The rod carries the force of a log splitter's hydraulic cylinder from the piston to the wedge. Take the piston's front face as the datum. Behind it, the piston has a 32 mm bore, 16.5 mm long, with an O-ring in it. The bore opens into a pocket 65 mm wide and 36.5 mm deep, and whatever clamps the piston must stay inside that. In front, the rod slides through a guide and seals made for 44.45 mm, which are fitted over its free end. That end pushes the wedge with 195 kN, 753 mm from the datum. A 1/2 in bolt across the rod, 28 mm short of the end, pulls the wedge back with up to 158 kN. The rod is out in rain and sawdust; 5,000 a year.

Seals need a hard, smooth surface that resists rust, and stockists sell exactly that: 42CrMo4 bar, ground, chromed and polished to 44.45 mm. We saw it, turn the ends and drill it.

The piston seats on the shoulder where the full diameter begins. A 31.96 mm pilot centres it. Behind that is an M30 × 2 thread, 35 mm long, for a lock nut. The thread is thinner than the pilot, so the O-ring passes over it, and a short 20 degree lead lifts the ring onto the pilot.

At 800 Nm the nut clamps with about 165 kN, just over the pull; this has to be tested. The thread ends in a relief with a round floor, 27 mm across, where that preload makes 165,000 / 573 = 288 MPa.

The cross hole is 20.6 mm, for a 3/4 in grade 8 bolt. The 1/2 in bolt is too weak: cut across at two places, it would carry 158,000 / (2 × 127) = 622 MPa, and even a grade 8 bolt shears at about 620 MPa. The 3/4 in bolt carries 158,000 / (2 × 285) = 277 MPa and bears in the hole with 158,000 / (19.05 × 44.45) = 187 MPa, and the rod beside the hole carries 158,000 / 670 = 236 MPa. We ask the wedge's designer for the same bolt and 20.6 mm holes. A 3 mm taper on the tip leads the seals on. The hole's sharp edges would cut them, so a protector covers the hole while they pass. Tip and hole are left as bare steel.

The part in CadQuery (millimetres):

```python
"""Rod; Z runs from its inner end toward the wedge, and the piston's front face lies at SHANK_L, 52 mm."""

import math
import cadquery as cq

LEAD_ANGLE = 20  # of the lead-ins for the seals
BARREL_L = 730
CAP_T = 23
CAP_PROUD = 3
PISTON_AT = CAP_T - CAP_PROUD
PISTON_L = 53
PISTON_BORE = 32  # wider than the rod's thread, which the O-ring must pass
ROD_D = 44.45
ROD_OUT = 96
ROD_START = PISTON_AT + 1
ROD_L = BARREL_L + ROD_OUT - ROD_START
ROD_LEAD = 3
ROD_HOLE = 20.6  # 13/16 in, takes a 3/4 in grade 8 bolt; the wedge's holes must match
ROD_HOLE_AT = ROD_L - 28
SHANK_D = 30  # M30 x 2
SHANK_L = PISTON_AT + PISTON_L - ROD_START
PILOT_D = PISTON_BORE - 0.04  # centres the piston
PILOT_LEAD = 2
THREAD_L = 35
RELIEF_D = 27
RELIEF_W = 4  # with a round floor
SHOULDER_EDGE = 0.2


def lead(length):
    """How far a lead-in of that length narrows, a side."""
    return length * math.tan(math.radians(LEAD_ANGLE))


r, shank, pilot, relief = ROD_D / 2, SHANK_D / 2, PILOT_D / 2, RELIEF_D / 2
pilot_at, floor = THREAD_L + RELIEF_W, relief + RELIEF_W / 2
relief_at = THREAD_L + RELIEF_W / 2
# half the width of the relief where it breaks the shank's surface
relief_half = math.sqrt((RELIEF_W / 2) ** 2 - (floor - shank) ** 2)

rod = (
    cq.Workplane("XZ")
    .moveTo(0, 0)
    .lineTo(relief, 0)
    .lineTo(shank, shank - relief)
    .lineTo(shank, relief_at - relief_half)
    .threePointArc((relief, relief_at), (shank, relief_at + relief_half))
    .lineTo(shank, pilot_at)
    .lineTo(pilot - lead(PILOT_LEAD), pilot_at)
    .lineTo(pilot, pilot_at + PILOT_LEAD)
    .lineTo(pilot, SHANK_L)
    .lineTo(r - SHOULDER_EDGE, SHANK_L)
    .lineTo(r, SHANK_L + SHOULDER_EDGE)
    .lineTo(r, ROD_L - ROD_LEAD)
    .lineTo(r - lead(ROD_LEAD), ROD_L)
    .lineTo(0, ROD_L)
    .close()
    .revolve(360, (0, 0, 0), (0, 1, 0))
)
rod_hole = (
    cq.Workplane("YZ")
    .center(0, ROD_HOLE_AT)
    .circle(ROD_HOLE / 2)
    .extrude(ROD_D, both=True)
)

result = rod.cut(rod_hole)
```
